The front of a mower's camera pod carries camera, window and two lamps. Millimetres in the mower's axes: y astern, z up.
- It fits into a hood whose inside is 86 wide at y -153 and 110 at y -137, with a roof at z 266 in front. The hood surrounds it back to y -133 and is bonded to it.
- Below, from z 227, it is bonded to a base, behind a lip 1.4 thick, up to 3 deep.
- Camera: lens 14 in diameter at z 247, ending at y -148.9, wide-angle. A domed glass window of 20 covers it, its hollow 16 wide and 1 deep at the edge.
- The lamp board's front lies at y -142; board and camera share screws at x ±20, z 247.
- Lamps at x ±31, z 246, behind clear covers of 21 x 19 x 1.
- Sun and hosing; nothing may cut into the picture.
- 30,000 a year.

Everything optical should be placed by one piece, so that camera, window and lamps line up without adjustment. I mould it in ASA, for the sun and for bonding.

It is a shell of 2.4 mm, open at the back, whose outside follows the hood's faces with a gap of 0.15 mm, as at the base. If the shrinkage varies by 0.1%, each of the two mouldings, 110 mm wide, varies by 0.11 mm either way, or 0.22 mm together. A gap of 0.05 mm on each side would take up only 0.1 mm of that, and some hoods wouldn't go on; this one takes up 0.3 mm. The front leans by 8 degrees.

Round the lens a recess of 24 x 22 mm, centred on it at z 247, takes the window, with its floor at y -150. Its sides open at 40 degrees to keep clear of the wide picture. A hole of 15 mm lets the lens look through. The recess alone wouldn't centre the window: the glass would have 2 mm of play to each side and 1 mm above and below, and its rim, only 1 mm outside the lens, could slip over the lens's edge. So the floor has a round seat of 20.2 mm, 0.5 mm deep, on the lens's axis. It centres the glass within 0.1 mm, and its bottom, at y -149.5, keeps the rim 0.6 mm ahead of the lens.

Two shallow pockets hold the lamp covers nearly flush, each over an 8 mm hole. Two bosses reach back to y -142 and carry board and camera on the same screws, so between lens and window only this piece, the board's thickness and the camera itself count. A tongue along the foot drops behind the base's lip for the bond.

The model, in FreeCAD:

```python
"""Pod face."""

from math import atan2, degrees, radians, tan

import FreeCAD as App
import Part
from FreeCAD import Vector

S_BOSS = 6.4
S_PILOT = 2.3
THIN_R = 1.2
HOOD_WALL, HOOD_R, FACE_WALL, LENS_Z, LAMP_X, LAMP_Z = 2.5, 5, 2.4, 247, 31, 244
HOOD_FRONT = [((0, -167, 262), (0, -0.44, 0.9)), ((58.5, -137, 225), (1, -0.02, 0.05)), ((29, -167, 262), (0.7, -0.45, 0.55)), ((34, -168, 258), (0.78, -0.62, 0.02))]
POD_SEAM = ((0, -137, 224), (0, 0.645, -0.764))
FACE_FRONT, FACE_FOOT, FACE_BACK_Y = ((0, -153, 250), (0, -0.99, -0.14)), ((0, -137, 226), (0, -0.06, -1)), -133.4
POD_PLAN = [(57.8, -137, 3), (57.8, -114, 6), (42.8, -96.4, 5)]
POD_Z = 213.5
POD_LIP, POD_LAP, GLUE = 1.4, 3, 0.15  # hood and face lap into a rebate of the base
LAMP_W, LAMP_H, LAMP_BOARD_Y, CAMERA_SCREW_X = 21, 19, -142, 20
UP = Vector(0, 0, 1)
XZ = App.Placement(Vector(0, 0, 0), App.Rotation(Vector(1, 0, 0), 90))  # local z points to the front, -y


def whole(half):
    """A plan from its left half."""
    return [*half, *((-x, *rest) for x, *rest in half[::-1])]


def oblong(w, h, r, x=0, y=0):
    return [(x + w / 2, y - h / 2, r), (x + w / 2, y + h / 2, r), (x - w / 2, y + h / 2, r), (x - w / 2, y - h / 2, r)]


def outline(corners, z=0, grow=0):
    """Corners (x, y, radius), counter-clockwise, as a rounded wire that stands out by grow."""
    points, bends = [Vector(x, y, z) for x, y, _ in corners], []
    for k, p in enumerate(points):
        a = (p - points[k - 1]).normalize()
        b = (points[(k + 1) % len(points)] - p).normalize()
        share = 1 / (1 + a.dot(b))
        out = (a.cross(UP) + b.cross(UP)) * share
        r = corners[k][2] + grow
        p, run = p + out * grow, r * a.cross(b).z * share
        middle = p - out * r + Vector(out).normalize() * r
        bends.append((p - a * run, middle, p + b * run))
    edges = []
    for k, (start, middle, end) in enumerate(bends):
        edges.append(Part.Arc(start, middle, end).toShape())
        edges.append(Part.LineSegment(end, bends[(k + 1) % len(bends)][0]).toShape())
    return Part.Wire(edges)


def block(corners, z0, z1, grow=0, draft=1):
    """A drafted extrusion: the plan at z0, narrowing toward z1."""
    return Part.makeLoft([outline(corners, z0, grow), outline(corners, z1, grow - abs(z1 - z0) * tan(radians(draft)))], True, True)


def peg(x, y, z0, z1, d, draft=1):
    """A drafted pin: diameter d at z0, narrowing toward z1 (widening, if the draft is negative)."""
    at, way, h = Vector(x, y, z0), UP * (z1 - z0), abs(z1 - z0)
    if draft:
        return Part.makeCone(d / 2, d / 2 - h * tan(radians(draft)), h, at, way)
    return Part.makeCylinder(d / 2, h, at, way)


def placed(shape, placement):
    return shape.transformed(placement.toMatrix())


def faceted(faces, wall=0):
    """What lies behind all of these flat faces and their mirror images, less a wall."""
    solid = Part.makeBox(400, 400, 400, POD - Vector(200, 200, 200))
    for (x, y, z), (a, b, c) in faces:
        for s in (1, -1) if a else (1,):
            normal = Vector(s * a, b, c).normalize()
            front = Part.makeBox(1000, 1000, 1000, Vector(-500, -500, 0))
            solid = solid.cut(placed(front, App.Placement(Vector(s * x, y, z) - normal * wall, App.Rotation(UP, normal))))
    return solid


def rounded(solid, r, where):
    """With its ridges rounded, picked by their middles. Those of a room become the inside corners of the piece."""
    return solid.makeFillet(r, [e for e in solid.Edges if where(e.CenterOfMass)])


POD = Vector(0, -130, 250)


def under_seam(shift=0):
    return faceted([(POD_SEAM[0], tuple(-v for v in POD_SEAM[1]))], -shift)


def pod_base_body(wall=0):
    return block(whole(POD_PLAN), 266 + wall, POD_Z + wall, -wall, 0.75)


def pod_lap():
    """What stands in the rebate of the base, with room for the glue."""
    return pod_base_body(POD_LIP + GLUE).cut(under_seam(-POD_LAP))


def face_body(wall=0):
    body = faceted(HOOD_FRONT, HOOD_WALL + GLUE + wall)
    body = body.common(faceted([FACE_FRONT, FACE_FOOT], wall))
    return body.common(faceted([((0, FACE_BACK_Y + wall, 0), (0, 1, 0))]))


FACE_AT, FACE_NORMAL = Vector(*FACE_FRONT[0]), Vector(*FACE_FRONT[1]).normalize()
FACE = App.Placement(FACE_AT, App.Rotation(Vector(1, 0, 0), degrees(atan2(-FACE_NORMAL.y, FACE_NORMAL.z))))
LAMPS = [FACE * App.Placement(Vector(s * LAMP_X, LAMP_Z - FACE_FRONT[0][2], -1), App.Rotation()) for s in (1, -1)]
LAMP_PLAN, WINDOW_Y = oblong(LAMP_W, LAMP_H, 2.5), -149.5
SEAT_D, SEAT_DEPTH = 20.2, 0.5  # a round seat in the recess's floor centres the window of 20 on the lens


def funnel(wall=0):
    """The recess round the lens."""
    return placed(block(oblong(24, 22, 2, 0, LENS_Z), SEAT_DEPTH - WINDOW_Y - wall, 158, wall * 0.7, -40), XZ)


face = rounded(face_body(), HOOD_R - HOOD_WALL, lambda p: p.z > 240 and p.y < FACE_BACK_Y - 0.1 and (p - FACE_AT).dot(FACE_NORMAL) < -0.1)  # under the hood
face = face.cut(rounded(face_body(FACE_WALL), THIN_R, lambda p: p.y < FACE_BACK_Y + FACE_WALL - 0.1))
face = face.fuse(funnel(2.2).common(face_body(FACE_WALL / 2))).removeSplitter()
for s in (1, -1):
    boss = placed(peg(s * CAMERA_SCREW_X, LENS_Z, -LAMP_BOARD_Y, 156, S_BOSS - 0.6, -0.75), XZ)
    face = face.fuse(boss.common(face_body(FACE_WALL / 2))).removeSplitter()
face = face.cut(funnel())
face = face.cut(placed(peg(0, LENS_Z, -WINDOW_Y, -WINDOW_Y + 1, SEAT_D, 0), XZ))  # the window's seat
for at in LAMPS:
    face = face.cut(placed(block(LAMP_PLAN, 0, 2, 0.45, -12), at))
for x, z, d in ((0, LENS_Z, 15), (LAMP_X, LAMP_Z + 2, 8), (-LAMP_X, LAMP_Z + 2, 8)):
    face = face.cut(placed(peg(x, z, 140, 160, d, 0), XZ))
for s in (1, -1):
    face = face.cut(placed(peg(s * CAMERA_SCREW_X, LENS_Z, -LAMP_BOARD_Y, -LAMP_BOARD_Y + 7.6, S_PILOT, 0), XZ))
face = face.cut(under_seam())
tongue = pod_lap().common(Part.makeBox(110, 20, FACE_FOOT[0][2] + FACE_WALL / 2 - 200, Vector(-55, FACE_BACK_Y - 20, 200)))
face = face.fuse(tongue).removeSplitter()

result = face
Part.show(result)
```
